- Turns the drive from an upright pinion through a right angle onto a toy's wheel axle, at 1.5:1.
- Datum: where the pinion's axis crosses the axle's; distances are along the axle.
- Pinion: PA6, 12 teeth, module 0.5, 20°. Its teeth stand from 3.6 to 7.2 mm above the axle's centre.
- Axle: stainless, with a knurled 2.5 mm seat that measures 2.65 over the knurl. A 3.5 mm collar on it ends at 3.2.
- Axle bearing: its inner face is at 7.05, and the part should limit the axle's end play there.
- Housing floor: 3.8 mm below the axle, with a pocket down to 5.8 mm between 2.1 and 5.4.
- Torque on the axle: 12 mN m at 250 rpm, 60 at motor stall.
- Grease, some soapy water.
- Needed: 100,000 a year.

A ratio of 1.5 to a 12-tooth pinion means 18 teeth, so the pitch radius is 4.5 mm. A crown gear fits because its teeth face the pinion, and small errors along the pinion's axis do not disturb the mesh.

The teeth run from 4.2 to 5.45 mm radius, well inside the pinion's length. Their root lies at 3.6 mm, which clears the pinion's 3.5 mm tip radius. They widen outward, as the pitch does.

At stall a tooth takes 60 / 4.5 = 13 N. Acting at the tip, 1.08 mm above the root, on the narrow end's thickness of 1.06 mm, that is 6 × 13 × 1.08 / (1.25 × 1.06²) = 60 MPa in bending. Acetal yields at about 65, so it bears a stall with little to spare; running takes a fifth of that, 12 MPa.

The disc is 11 mm across and 1.3 mm thick, and passes the pocket's floor by 0.3 mm. The hub starts on the axle's collar, which sets the depth of mesh, and ends 0.1 mm from the bearing to limit end play. Its 2.44 mm bore is pressed on the knurl.

The part is injection moulded in acetal, which runs well against the PA6 pinion. The teeth draw straight out of one mould half.

CAD program (CadQuery, mm):

```python
"""Axle crown."""

import math
import cadquery as cq

LEAD_IN = 0.3
MODULE = 0.5
GRIP = 0.06
PINION_TEETH = 12
AXLE_CROWN_TEETH = 18
AXLE_RIB_Y = 7.8
AXLE_D = 2.5
AXLE_CROWN_HUB = (3.2, AXLE_RIB_Y - 0.85)
PINION_R = MODULE * PINION_TEETH / 2
CROWN_ROOT = PINION_R + 1.25 * MODULE
CROWN_T = 1.3


def crown(teeth, d, mouth, end, draft=0.6):
    """A crown gear for the pinion on the upright shaft; z = 0 is that shaft's axis, and the teeth face it."""
    pitch, root = MODULE * teeth / 2, CROWN_ROOT
    back = root + CROWN_T

    def hub_r(z):
        """Radius of the hub, which narrows both ways from inside the disc."""
        return d / 2 + 1.3 - abs(z - root - 1) * math.tan(math.radians(draft))

    def section(tip, top, foot):
        return [(-foot, root + 0.05), (-top, tip), (top, tip), (foot, root + 0.05)]

    # disc and hub, with the bore and its lead-in
    wheel = (
        cq.Workplane("XZ")
        .polyline([
            (d / 2 + LEAD_IN, mouth),
            (hub_r(mouth), mouth),
            (hub_r(root), root),
            (pitch + 1, root),
            (pitch + 1, back),
            (hub_r(back), back),
            (hub_r(end), end),
            (d / 2, end),
            (d / 2, mouth + LEAD_IN),
        ])
        .close()
        .revolve(360, (0, 0, 0), (0, 1, 0))
    )

    cog = (
        cq.Workplane("YZ", origin=(pitch - 0.3, 0, 0))
        .polyline(section(PINION_R - 0.45, 0.22, 0.53))
        .close()
        .workplane(offset=1.25)
        .polyline(section(PINION_R - 0.3, 0.22, 0.65 * (pitch + 0.95) / pitch))
        .close()
        .loft(ruled=True)
    )
    for i in range(teeth):
        wheel = wheel.union(cog.rotate((0, 0, 0), (0, 0, 1), 360 * i / teeth))
    return wheel


result = crown(AXLE_CROWN_TEETH, AXLE_D - GRIP, *AXLE_CROWN_HUB)
```
